Close the top of a gripper's air cylinder, directly under the robot's plate at z 24.3. z is from the finger face; x and y are from the centre, with the front at -y.

The seat is at z 21.1: a slot 21.8 wide across the 24 mm body, with ears 26 long over a width of 16. A gasket, 0.3 when clamped, lies on it. The bore below is an oval of 23 x 16. The rising piston must stop with its rim at z 20.7; its crown, 13 across, then reaches z 23.2.

Air at 6.5 bar comes up through a slot in the gasket from (-9, -8.1) to (-9.2, -7.5) and must get over the piston. Four M2.5 screws at ±5.9, ±9.7 have heads up to 4.5 across and 1.85 high. Two switch leads rise at the front, within 3.4 of the middle. 1,500 a year.

Only 3.2 mm lies between seat and robot plate, so the cover is worked from both sides. It is milled from 7075-T6 flat bar and hard anodised. Its top is at z 24.2, just below the robot's plate.

An oval pilot, 22.9 x 15.9, reaches down to z 20.7. It centres the cover, carries the gasket and stops the piston. The crown's recess is 13.6 across and leaves a 0.9 roof: 0.75 × 0.65 × 6.8² / 0.9² = 28 MPa at 6.5 bar.

A groove 1.6 wide leads air into that recess. It starts at the far end of the gasket's slot, which keeps 0.8 to the nearest screw pocket in plan; straight over the drilling it would be 0.3.

The screw heads sit in open pockets, 4.7 wide, on a 0.9 flange, and stay below the top. A notch 7.4 x 3 lets the switch leads out.

CAD program (CadQuery, mm):

```python
"""Cover."""

import math

import cadquery as cq

EDGE = 0.2
WIDTH = 24
FRONT = -WIDTH / 2
SEAT_Z, SEAT_WIDTH, COVER_PLAY = 21.1, 21.8, 0.1
EAR_LENGTH, EAR_WIDTH, EAR_BLEND = 26, 16, 2.5  # the seat widens round the bore's ends
BORE_LENGTH = 23
BORE_WIDTH = 16
COVER_TOP, COVER_FLANGE_Z = 24.2, 22.3
COVER_SCREW_X, COVER_SCREW_Y, HEAD_POCKET = 5.9, 9.7, 4.7
COVER_SCREWS = [(i * COVER_SCREW_X, j * COVER_SCREW_Y) for i, j in ((-1, -1), (1, -1), (1, 1), (-1, 1))]
COVER_HOLE = 2.7
LEAD_WIDTH, LEAD_DEPTH, LEAD_R = 7.4, 3, 1.6  # notch for the sensor leads
GASKET_CLAMPED = 0.3
COVER_Z = SEAT_Z + GASKET_CLAMPED
PILOT_Z, PILOT_PLAY = 20.7, 0.05  # the pilot carries the gasket, enters the bore and stops the closing piston
RECESS_D, RECESS_Z = 13.6, 23.3
FEED_WIDTH, FEED_Z = 1.6, 22.3  # groove from the gasket's slot to the recess
FEED_START, FEED_END = (-9.2, -7.5), (-5.5, -2)  # it keeps a wall to the screw head's pocket and to the cover's edge
FEED_MIDDLE = [(a + b) / 2 for a, b in zip(FEED_START, FEED_END)]


def facing_up(z):
    return cq.Workplane("XY", origin=(0, 0, z))


def seat(inset, width, height):
    """The cover's seat seen from the base: a slot across the housing, with an ear at each end of the bore."""
    ears = facing_up(COVER_Z).slot2D(EAR_LENGTH - 2 * inset, EAR_WIDTH - 2 * inset).extrude(height)
    return (
        facing_up(COVER_Z)
        .rect(SEAT_WIDTH - 2 * inset, width)
        .extrude(height)
        .union(ears)
        .edges("|Z")
        .filter(lambda e: 1 < abs(e.Center().y) < EAR_WIDTH / 2)
        .fillet(EAR_BLEND + inset)
    )


def feed():
    """The way from the gasket's slot to the room over the piston."""
    dx, dy = FEED_END[0] - FEED_START[0], FEED_END[1] - FEED_START[1]
    return (
        facing_up(PILOT_Z)
        .center(*FEED_MIDDLE)
        .slot2D(math.hypot(dx, dy) + FEED_WIDTH, FEED_WIDTH, math.degrees(math.atan2(dy, dx)))
        .extrude(FEED_Z - PILOT_Z)
    )


lead_notch = (
    facing_up(COVER_Z)
    .center(0, FRONT)
    .rect(LEAD_WIDTH, 2 * LEAD_DEPTH)
    .extrude(COVER_TOP - COVER_Z)
    .edges("|Z")
    .fillet(LEAD_R)
)
cover = (
    seat(COVER_PLAY, WIDTH, COVER_TOP - COVER_Z)
    .cut(lead_notch)
    .edges("|Z")
    .filter(lambda e: abs(e.Center().y) > WIDTH / 2 - 0.01)
    .chamfer(EDGE)
    .faces(">Z")
    .edges()
    .chamfer(EDGE)
)
cover = cover.cut(
    cq.Workplane("YZ")
    .pushPoints([(FRONT, COVER_Z), (-FRONT, COVER_Z)])
    .polygon(4, 2 * EDGE)
    .extrude(SEAT_WIDTH / 2, both=True)
)

# Underside: pilot, recess for the piston's crown, air groove
pilot = (
    facing_up(PILOT_Z)
    .slot2D(BORE_LENGTH - 2 * PILOT_PLAY, BORE_WIDTH - 2 * PILOT_PLAY)
    .extrude(COVER_Z - PILOT_Z)
)
recess = facing_up(PILOT_Z).circle(RECESS_D / 2).extrude(RECESS_Z - PILOT_Z)
cover = cover.union(pilot).cut(recess).cut(feed())

# Open pockets for the screw heads
POCKET_DEPTH = COVER_TOP - COVER_FLANGE_Z
head_pockets = (
    facing_up(COVER_FLANGE_Z)
    .pushPoints([(x, 2 * y) for x, y in COVER_SCREWS])
    .slot2D(2 * COVER_SCREW_Y + HEAD_POCKET, HEAD_POCKET, 90)
    .extrude(POCKET_DEPTH)
)
pocket_mouths = (
    facing_up(COVER_FLANGE_Z)
    .pushPoints([(x, FRONT if y < 0 else -FRONT) for x, y in COVER_SCREWS])
    .polygon(4, HEAD_POCKET + 2 * EDGE)
    .extrude(POCKET_DEPTH)
)
lead_pocket = (
    facing_up(COVER_FLANGE_Z)
    .center(0, FRONT)
    .rect(2 * COVER_SCREW_X, 2 * LEAD_DEPTH)
    .extrude(POCKET_DEPTH)
)
cover = cover.cut(head_pockets).cut(pocket_mouths).cut(lead_pocket)

screw_holes = (
    facing_up(PILOT_Z)
    .pushPoints(COVER_SCREWS)
    .circle(COVER_HOLE / 2)
    .extrude(COVER_TOP - PILOT_Z)
)
result = cover.cut(screw_holes)
```
